When two robot modules are pushed together, this pin turns a loose ring connector into line before its electrical contacts meet. It stands on a circuit board 0.8 mm thick, in a plated 1.3 mm hole; in one place a 1 mm laminate plate with a bare 1.3 mm hole takes the board's part, and the pin is glued in with epoxy. Heights are from the board's top. The modules' dowels engage while the ring's lower face is still at 9.2 mm, and this pin must meet the ring only after that. The tallest contact reaches 4.8 mm. The ring is 5 mm thick, has a 1.6 mm through hole behind a 90° funnel, 4.4 mm wide, and comes to rest at 0.7 mm, with room above it for the pin's end. Afterwards the pin resists the slight twist of the wires. Quantity: 102 a year.

The height follows from the order of engagement. At 8.6 mm the pin enters 0.6 mm after the dowels and 3.8 mm before any contact.

The last 1.2 mm taper to a 0.3 mm tip, which finds the funnel even when the ring is well out of line. Full diameter begins at 7.4 mm. It enters the straight hole, 1.4 mm inside the funnel, with the ring's face at 6.0 mm, so the ring is in line 1.2 mm before contact.

The shank is 1.55 mm, a close fit in the 1.6 mm hole. A collar of 2.2 × 0.4 mm stands the pin square on the board, and a tail of 1.2 × 1.1 mm passes through for solder, or for epoxy in the laminate plate.

Brass C360 solders readily and is turned point first from bar.

CAD program (FreeCAD, mm):

```python
"""Guide pin."""

import FreeCAD as App
import Part
from FreeCAD import Vector

PIN_COLLAR = 0.4
GUIDE_D = 1.55
GUIDE_UP, GUIDE_POINT, GUIDE_COLLAR, GUIDE_TAIL = 8.6, (0.3, 1.2), 2.2, (1.2, 1.1)

tail = Part.makeCylinder(GUIDE_TAIL[0] / 2, GUIDE_TAIL[1], Vector(0, 0, -GUIDE_TAIL[1]))
collar = Part.makeCylinder(GUIDE_COLLAR / 2, PIN_COLLAR)
shank = Part.makeCylinder(GUIDE_D / 2, GUIDE_UP - GUIDE_POINT[1] - PIN_COLLAR, Vector(0, 0, PIN_COLLAR))
point = Part.makeCone(GUIDE_D / 2, GUIDE_POINT[0] / 2, GUIDE_POINT[1], Vector(0, 0, GUIDE_UP - GUIDE_POINT[1]))

result = tail.multiFuse([collar, shank, point]).removeSplitter()
Part.show(result)
```
